Each motor of an eight-rotor drone leans 3° sideways about its arm, half of them to the left and half to the right. This part lies between the flat arm and the flat underside of the motor. One part should serve both leans, and it must be impossible to fit it the wrong way. 4,000 are needed a year.

Measured from the motor's centre, x outward along the arm and y to the left:

- The arm's top is 10 mm wide, with a 1 mm wall.
- Two M3 screws from below hold the motor at x = ±9.5.
- The motor's underside is 30 mm across. In its middle a clip 7 mm across turns with the shaft and stands 0.6 mm proud. The shaft's end, 4 mm across, stands 2 mm proud, and the arm has a 7.5 mm hole below it.
- Arms that need the high side on the left have a 2 mm hole at (5.4, 2.7). The others have it at (−5.4, −2.7).
- The motor pulls up with 13 N and twists with 0.25 N m.

The two hole positions are one pattern turned by half a turn, and so are the two leans. So a single wedge, turned end for end, fits every arm.

It is 28 x 10 mm, as wide as the arm, and 1.2 mm thick in the middle. The 3° slope takes it from 0.9 to 1.5 mm across its width. A peg, 1.8 mm across, enters the arm's hole only when the high side lies where that arm needs it. The peg is 0.9 mm long, so it ends within the 1 mm wall.

An 8.2 mm bore clears the turning clip by 0.6 mm all round. It goes right through, because the shaft's end reaches 0.8 mm below the arm's top. The screw holes are 3.4 mm, to allow for the screws' lean.

The screws carry the motor's pull, and the wedge is only squeezed. Glass-filled nylon suits that, and moulding gives slope and peg in one shot at this volume.

The part in build123d (millimetres):

```python
"""Wedge. Cants the motor; turned end for end, it serves the other hand, and its peg lets it lie only the way that suits the arm."""

from build123d import *

TUBE = 10
MOTOR_PITCH = 19
MOTOR_CLEAR = 3.4
CANT, WEDGE, WEDGE_BORE = 3, (28, TUBE, 1.2), 8.2
PEG = (1.8, 0.9)
PEG_AT = (5.4, 2.7)


def circles(d, points=((0, 0),), plane=Plane.XY):
    with BuildSketch(plane) as sketch:
        with Locations(*points):
            Circle(d / 2)
    return sketch.sketch


length, width, thick = WEDGE
with BuildPart() as wedge:
    with BuildSketch():
        RectangleRounded(length, width, 1.5)
        Circle(WEDGE_BORE / 2, mode=Mode.SUBTRACT)
        with GridLocations(MOTOR_PITCH, 0, 2, 1):
            Circle(MOTOR_CLEAR / 2, mode=Mode.SUBTRACT)
    extrude(amount=2 * thick)
    split(bisect_by=Plane(Pos(0, 0, thick) * Rot(CANT, 0, 0)), keep=Keep.BOTTOM)
    extrude(circles(PEG[0], [PEG_AT]), -PEG[1])

result = wedge.part
```
